A worm gear motor that swings a box or a lid over a hot wok needs a shell that keeps out steam and fat and carries its 16 Nm peak torque to a mounting plate 22 mm from the shaft's axis. With x along the motor from that axis, the gear case spans x −19.5 to 38.5, is 29 mm wide and 39 mm high, and has M4 threads at x −12 and 28, 14 mm above and below the axis; the motor runs on to x 82, and a 10 mm shaft stands 19 mm out of the case. Swinging parts leave a gap of 41 mm for the shell. Its far side must hold a 10 × 3 mm bush for the next shaft, in line with this one, or a plug of that size where no shaft follows, and a lead leaves by a 12 mm grommet; 800 a year.

The shell has 41 mm of width, heat from below and a motor whose shaft sticks out sideways.

I have it investment cast in A356. Plastic would creep under heat and torque, and casting gives thin walls and feet in one piece. Seats and holes are machined afterwards.

It is 39 mm wide, which leaves 1 mm on each side. The front wall is 4 mm, the others 3 mm. The side towards the mounting plate is open. The shaft could not enter through a plain hole, so an 11 mm slot runs from the open side to a 16 mm bore; a rubber seal fills both later.

The motor's four M4 screws sit in wells 2.2 mm deep, so button heads stay flush beside the swinging part. At 16 Nm each takes about 160 N.

Two feet, 4 mm thick, have three screw holes 136 mm apart lengthwise and pass the torque on as 118 N. The back wall has the 10 mm bush hole, the end wall the grommet's.

The part in CadQuery (millimetres):

```python
"""Drive housing."""

import cadquery as cq

CLEAR = {2.5: 2.9, 3: 3.4, 4: 4.5, 5: 5.5, 6: 6.6, 8: 9, 10: 11}
TIP_HIGH = 22
DRIVE_WIDE, DRIVE_WALL, DRIVE_FOOT, DRIVE_SPAN, DRIVE_SCREWS, DRIVE_FEET = 39, 4, 4, (-24, 100), [(x, z) for x in (-12, 28) for z in (-14, 14)], [(-30, 19.5), (106, 10), (106, 29)]
LEAD_HOLE = 12
SEAL_D, SEAL_NECK, DRIVE_BACK, JOURNAL_BUSH, SCREW_WELL = 16, 11, 3, 10, (8, 2.2)


def block(xs, ys, zs):
    """A box between limits."""
    return cq.Workplane("XY", origin=(xs[0], ys[0], zs[0])).box(
        xs[1] - xs[0], ys[1] - ys[0], zs[1] - zs[0], centered=False
    )


def drive_shell(front, wall, top, radii):
    """The housing's outside or inside."""
    (x0, x1), low = DRIVE_SPAN, -TIP_HIGH
    return (
        block((x0 + wall, x1 - wall), (front, DRIVE_WIDE - wall), (low, top))
        .edges("|Y").edges("<X and >Z").fillet(radii[0])
        .edges("|Y").edges(">X and >Z").fillet(radii[1])
    )


def drive_room():
    """Room for the gearmotor, and the slot through which its shaft comes in."""
    slot = block((-SEAL_NECK / 2, SEAL_NECK / 2), (0, DRIVE_WALL), (-TIP_HIGH, 0))
    return drive_shell(DRIVE_WALL, DRIVE_BACK, 20, (3, 7)).union(slot)


def drive_casting():
    (x0, x1), low = DRIVE_SPAN, -TIP_HIGH
    foot = (low, low + DRIVE_FOOT)
    return (
        drive_shell(0, 0, 23, (6, 10))
        .union(block((x0 - 12, x0 + 2.5), (12, 27), foot).edges("|Z").fillet(2))
        .union(block((x1 - 2.5, x1 + 12), (3, DRIVE_WIDE - 3), foot).edges("|Z").fillet(2))
        .cut(drive_room())
    )


def make_drive_housing():
    """Aluminium, for the wok's heat and the gearmotor's torque; its open side is bedded in silicone."""
    front = cq.Workplane("XZ")
    seal = front.circle(SEAL_D / 2).extrude(-DRIVE_WALL)
    wells = front.pushPoints(DRIVE_SCREWS).circle(SCREW_WELL[0] / 2).extrude(-SCREW_WELL[1])
    screws = front.pushPoints(DRIVE_SCREWS).circle(CLEAR[4] / 2).extrude(-DRIVE_WALL)
    lead = (
        cq.Workplane("YZ", origin=(DRIVE_SPAN[1], DRIVE_WIDE / 2, 4))
        .circle(LEAD_HOLE / 2)
        .extrude(-DRIVE_BACK)
    )
    feet = (
        cq.Workplane("XY", origin=(0, 0, -TIP_HIGH))
        .pushPoints(DRIVE_FEET)
        .circle(CLEAR[4] / 2)
        .extrude(DRIVE_FOOT)
    )
    journal = (
        cq.Workplane("XZ", origin=(0, DRIVE_WIDE, 0))
        .circle(JOURNAL_BUSH / 2)
        .extrude(DRIVE_BACK)
    )
    return drive_casting().cut(seal).cut(wells).cut(screws).cut(lead).cut(feet).cut(journal)


result = make_drive_housing()
```
